A pool robot floats too high without fixed ballast. Design one ballast piece.
- It pulls down with 0.8 kg or more under water.
- It is held to a flat plastic plate by two M5 screws, 100 mm apart.
- Two pieces lie side by side with their screw lines 55 mm apart, and must not touch.
- Room: 160 mm along the screw line, and 30 mm above the plate including screw heads, because cables cross there.
- It stays in chlorinated water for hours and is handled with bare hands.
- It must not rattle or come loose when the robot is set down hard.
- Three a year are needed.

A piece 50 mm wide leaves 5 mm to its neighbour. At 20 mm high, with 5 mm screw heads, it stays under the cables. A length of 130 mm then gives 129 cm³, which in stainless steel 316 is 1.03 kg in air and 0.90 kg in water.

Lead would be smaller, but it is unpleasant to handle, and painted steel rusts at the first chip. 316 needs no coating in pool water.

The section is a stock flat bar, so the work is two saw cuts, two 5.5 mm holes and tumbling to take off the burrs. The holes lie 50 mm either side of the middle and 15 mm from the ends. The screws clamp the bar flat on the plate, so it can't rattle.

The part in FreeCAD (millimetres):

```python
"""Trim weight."""

import FreeCAD as App
import Part
from FreeCAD import Vector

CLEAR = {2.5: 2.7, 3: 3.4, 4: 4.5, 5: 5.5}
WEIGHT, WEIGHT_SCREW_Y = (50, 20, 130), 50

w, h, length = WEIGHT
weight = Part.makeBox(w, length, h, Vector(-w / 2, -length / 2, 0))
for s in (-1, 1):
    weight = weight.cut(Part.makeCylinder(CLEAR[5] / 2, h, Vector(0, s * WEIGHT_SCREW_Y, 0)))

result = weight
Part.show(result)
```
